Hinge block inside a robot thumb's tip; 500 a year. Datum: the tip's hinge axis; y to the back, z to the tip.

- Takes a pressed bush, 5.2 mm outside and 7.2 mm long, on the hinge axis, between two crank plates 7.3 mm apart.
- A 2 mm pin between the plates, at (y, z) = (3.7, -3.7), drives it toward closing. A knock must be able to lift it off by about 30°.
- A coil spring round the bush, 7.4 mm across and 4.4 mm wide, presses it back on that pin. One leg bears on the block at (4, 5.6); the other reaches forward to the thumb's fixed frame, and needs a free way as the tip turns.
- Carries the tip's shell, whose room is 15.4 mm wide, y = -1.6 to 16.2, up to z = 11.6. M1.6 screws enter from both sides at (2.8, 3.7) and (8.9, 2.4).
- The fixed hinge lugs outside the plates have a radius of 2.2 mm.
- The plates have a radius of 2.6 mm round the hinge, and run to a crank pin at (6.4, -6.4). A link's eye, also 2.6 mm in radius, turns on that pin between them.
- A 5.4 x 6 mm connector, 2 mm high, is bonded facing the tip at y = 8.5.
- Load: 10 N at the tip, 216 N mm about the hinge.

The block has two widths because it has two neighbours. Round the hinge it is 7 mm wide, to turn between the crank plates. Behind and above, it widens to 15.2 mm, which fills the shell's room and gives the screws metal on both sides. The wide part stays about 2.9 mm from the axis, clear of the plates by 0.3 mm and of the fixed lugs by 0.7 mm.

A heel below the hinge rests on the driving pin. At 5.2 mm from the axis, 216 N mm puts about 42 N on it. The heel only leans on the pin, so a knock lifts it off and the spring brings it back.

A slot 4.6 mm wide, open to the front and cut back to y = 4, takes the spring and gives its leg a floor to push on. It splits the hinge into two narrow lugs with 1 mm of wall round the bush, which is why I mill it from 7075.

Each pair of shell screws shares one hole drilled straight across. The top is flat at z = 8.3, so the connector ends at 10.3, below the shell's ceiling.

The model, in build123d:

```python
"""Tip core. The spring holds its heel on the rest pin between the crank plates; a knock lifts it off."""

import math
from build123d import *

PIN = 2
PRESS = 0.02
LEAD_IN = 0.3
REST_AT = 5.2
THUMB_CRANK, TIP_SCREWS = (6.4, -6.4), [(2.8, 3.7), (8.9, 2.4)]
CORE_HALF, CORE_LUG_HALF, CORE_LUG_R, CORE_BUSH = 7.6, 3.5, 3.6, (5.2, 7.2)
CORE_BACK, CORE_TOP, CORE_R, CORE_POCKET = 12, 8.3, 1.8, (2.3, 4)  # half width and floor of the room for the spring


def turned(point, degrees):
    c, s = math.cos(math.radians(degrees)), math.sin(math.radians(degrees))
    return (point[0] * c - point[1] * s, point[0] * s + point[1] * c)


def belt(*wheels):
    """The face inside a belt that runs anticlockwise round wheels (u, v, radius); a negative radius is a hollow, 0 a corner."""
    spans = []
    for (u0, v0, r0), (u1, v1, r1) in zip(wheels, wheels[1:] + wheels[:1]):
        a = math.atan2(v1 - v0, u1 - u0) - math.asin((r1 - r0) / math.hypot(u1 - u0, v1 - v0))
        way, out = Vector(math.cos(a), math.sin(a)), Vector(math.sin(a), -math.cos(a))
        spans.append((Vector(u0, v0) + out * r0, Vector(u1, v1) + out * r1, way))
    edges = []
    for (start, end, way), (after, _, _) in zip(spans, spans[1:] + spans[:1]):
        edges.append(Edge.make_line(start, end))
        if (after - end).length > 1e-6:
            edges.append(Edge.make_tangent_arc(end, way, after))
    return Face(Wire(edges))


def outline(*corners):
    """A polygon through corners (u, v) or (u, v, radius of that corner)."""
    if sum(a[0] * b[1] - b[0] * a[1] for a, b in zip(corners, corners[1:] + corners[:1])) < 0:
        corners = corners[::-1]
    wheels = []
    for k, corner in enumerate(corners):
        here, r = Vector(*corner[:2]), corner[2] if len(corner) > 2 else 0
        back, on = ((Vector(*corners[j % len(corners)][:2]) - here).normalized() for j in (k - 1, k + 1))
        centre = here + (back + on) * (r / abs(back.cross(on).Z)) if r else here
        wheels.append((centre.X, centre.Y, math.copysign(r, on.cross(back).Z)))
    return belt(*wheels)


def oblong(half, v0, v1, r=0.0):
    return outline((-half, v0, r), (half, v0, r), (half, v1, r), (-half, v1, r))


def prism(face, plane, start, end):
    """The face, laid on the plane and drawn along the plane's normal from start to end."""
    return Solid.extrude(plane.offset(start) * face, plane.z_dir * (end - start))


def bore(origin, way, d, depth, sink=0.0, point=False, sunk=0.02):
    """What a drill takes away, with a 90 degree countersink of diameter sink, and with its 118 degree point if the hole is blind."""
    mouth = [(sink / 2, -sunk), (sink / 2, 0), (d / 2, (sink - d) / 2)] if sink else [(d / 2, -sunk)]
    section = outline((0, -sunk), *mouth, (d / 2, depth), (0, depth + point * d / 2 * math.tan(math.radians(31))))
    return Plane(origin, z_dir=way) * Solid.revolve(Plane.XZ * section, 360, Axis.Z)


def cross_hole(at, d, half):
    """A reamed hole along x through a width of twice half, with a lead-in at both ends."""
    r, lead = d / 2, d / 2 + LEAD_IN
    section = outline((0, -half - 2), (lead, -half - 2), (lead, -half), (r, LEAD_IN - half), (r, half - LEAD_IN), (lead, half), (lead, half + 2), (0, half + 2))
    return Plane((0, *at), z_dir=(1, 0, 0)) * Solid.revolve(Plane.XZ * section, 360, Axis.Z)


def cut(*tools):
    add(list(tools), mode=Mode.SUBTRACT)


X = Vector(1, 0, 0)
THUMB_CRANK_ANGLE = math.degrees(math.atan2(*THUMB_CRANK[::-1]))

heel = lambda along, r: (*turned((along, (PIN + PRESS) / 2 + r), THUMB_CRANK_ANGLE), r)
block = [(CORE_BACK, 3, CORE_R), (CORE_BACK, CORE_TOP - CORE_R, CORE_R), (TIP_SCREWS[0][0] + 0.3, CORE_TOP - CORE_R, CORE_R)]
with BuildPart() as core:
    with BuildSketch(Plane.YZ):
        add(belt((0, 0, CORE_LUG_R), heel(REST_AT - 0.25, -1.3), heel(REST_AT + 0.7, 0.6), *block))
    extrude(amount=CORE_LUG_HALF, both=True)
    with BuildSketch(Plane.YZ):
        add(belt(*[(*at, CORE_R - 0.1) for at in TIP_SCREWS], *block))
    extrude(amount=CORE_HALF, both=True)
    cut(prism(oblong(CORE_POCKET[0], -10, CORE_POCKET[1]), Plane.XY, -10, 15))
    cut(cross_hole((0, 0), CORE_BUSH[0], CORE_LUG_HALF), *[bore((-CORE_HALF, *at), X, 1.6, 2 * CORE_HALF) for at in TIP_SCREWS])

result = core.part
```
